A spraying drone carries its pump on two parallel legs, below the tank. This plate bridges the legs.

Datum: midway between the legs, on the plate's seat; y runs from leg to leg; mm.
- Leg axes at y = ±67. A clamp on each leg offers a flat face and an M5 bolt at (0, ±86.5).
- Pump: foot 76 wide, M4 bolts at (±33, -40) and (±33, -4), 0.39 kg, on the side away from the legs.
- Landings reach 3 g; the pump shakes steadily at about 3,000 rpm.
- Spray, fertiliser and sun.
- Quantity: 200 a year.

At 3 g the pump weighs 0.39 x 9.81 x 3 = 11.5 N. Over the 173 mm between the clamp bolts that bends the plate with 0.5 N m at most. A 3 mm sheet, 84 mm wide less two bolt holes, then sees about 4 MPa. Strength doesn't call for metal: phenolic laminate would do, and it doesn't corrode in fertiliser.

Stiffness does call for metal. The pump shakes at 3,000 / 60 = 50 Hz. The section has 84 x 3³ / 12 = 189 mm⁴, and laminate a modulus of about 7 GPa, which gives 48 x 7,000 x 189 / 173³ = 12 N/mm at mid-span. On that the pump's 0.39 kg would swing at about 28 Hz if the ends can turn at their bolts, and at 56 Hz if they are held fast. One bolt at each end can leave it anywhere between, so a laminate plate can resonate with the pump.

I therefore took 3 mm aluminium 5052-H32, which is ten times as stiff, 123 N/mm. The plate weighs 115 g, some 55 g more than in laminate. About half of that swings with the pump, 0.45 kg in all, so the lowest frequency is about 83 Hz, well above the pump's 50. The plate is routed from sheet, deburred and only then anodised, so that its edges and holes are guarded against the fertiliser too.

The width covers the pump's 76 mm foot with 4 mm on each side. The length of 190 mm leaves 8.5 mm from each M5 bolt to the end. The corners are cut off by 28 mm, because only one bolt sits at each end. The plate is still 45 mm wide there. All corners are then rounded to 5 mm.

Holes are plain clearance, 5.5 and 4.5 mm, for bolts with lock nuts. A thread in 3 mm sheet is shorter than the bolt is thick, too little to trust under vibration in aluminium as in laminate.

The model, in FreeCAD:

```python
"""Pump plate."""

import FreeCAD as App
import Part
from FreeCAD import Vector

CLEAR = {3: 3.4, 4: 4.5, 5: 5.5}
LEG_Y = 67
CLAMP_REACH = 26
CLAMP_BOLT = 19.5
PUMP_PLATE_T = 3  # aluminium 5052-H32, anodised; laminate this thin can resonate with the pump
PUMP_PLATE = (84, 2 * LEG_Y + 2 * CLAMP_REACH + 4)
PUMP_SCREWS = [(x, y) for x in (-33, 33) for y in (-40, -4)]
PUMP_BOLTS = [(0, side * (LEG_Y + CLAMP_BOLT)) for side in (1, -1)]

width, length = PUMP_PLATE
plate = Part.makeBox(width, length, PUMP_PLATE_T, Vector(-width / 2, -length / 2, 0))
plate = plate.makeChamfer(28, [e for e in plate.Edges if e.BoundBox.ZLength > PUMP_PLATE_T / 2])
plate = plate.makeFillet(5, [e for e in plate.Edges if e.BoundBox.ZLength > PUMP_PLATE_T / 2])

holes = [Part.makeCylinder(CLEAR[5] / 2, PUMP_PLATE_T + 2, Vector(x, y, -1)) for x, y in PUMP_BOLTS]
holes += [Part.makeCylinder(CLEAR[4] / 2, PUMP_PLATE_T + 2, Vector(x, y, -1)) for x, y in PUMP_SCREWS]

result = plate.cut(holes)
Part.show(result)
```
